A patrol robot carries a 13 kg battery, 226 mm long, 280 mm wide and 165 mm high, on its steel deck. The part must bridge a window in the deck, 170 mm long and 220 mm wide, centred under the battery, and keep the battery from sliding forward or back. Measured from that centre, cross tubes stand 120 mm behind and 133 mm ahead, and rails 149 mm to each side, all 31.75 mm high. A technician lifts the battery over a rail and takes it out sideways. A separate strap holds it down. Allow for a 5 g shock along the robot; 100 a year, indoors.

The load runs fore and aft, and the way out is sideways. That gives a channel: a floor with a lip in front and behind, and open ends.

It is laser cut from 1.9 mm mild steel, bent twice and welded to the deck. The lips are 229.8 mm apart inside, which leaves the battery 1.9 mm at each end and clears the bends' 1.9 mm inner radius. Outside, the tray is 233.6 mm long and fits between the cross tubes.

The lips stand 45 mm high, above the rails, so they still guide the battery as it is lifted over. A 5 g shock is 640 N. Even if it all acts at a lip's top edge, 640 N × 43 mm on a 250 mm wide bend gives 183 MPa, below the steel's 235 MPa.

The part in CadQuery (millimetres):

```python
"""Battery tray."""

import cadquery as cq

THIN = 1.9
BATTERY_L = 226
BATTERY_W = 280

half = BATTERY_L / 2 + 2 * THIN

result = (
    cq.Workplane("YZ")
    .moveTo(-half, 45)
    .lineTo(-half, 2 * THIN)
    .tangentArcPoint((-half + 2 * THIN, 0), relative=False)
    .lineTo(half - 2 * THIN, 0)
    .tangentArcPoint((half, 2 * THIN), relative=False)
    .lineTo(half, 45)
    .lineTo(half - THIN, 45)
    .lineTo(half - THIN, 2 * THIN)
    .tangentArcPoint((half - 2 * THIN, THIN), relative=False)
    .lineTo(-half + 2 * THIN, THIN)
    .tangentArcPoint((-half + THIN, 2 * THIN), relative=False)
    .lineTo(-half + THIN, 45)
    .close()
    .extrude((BATTERY_W - 30) / 2, both=True)
)
```
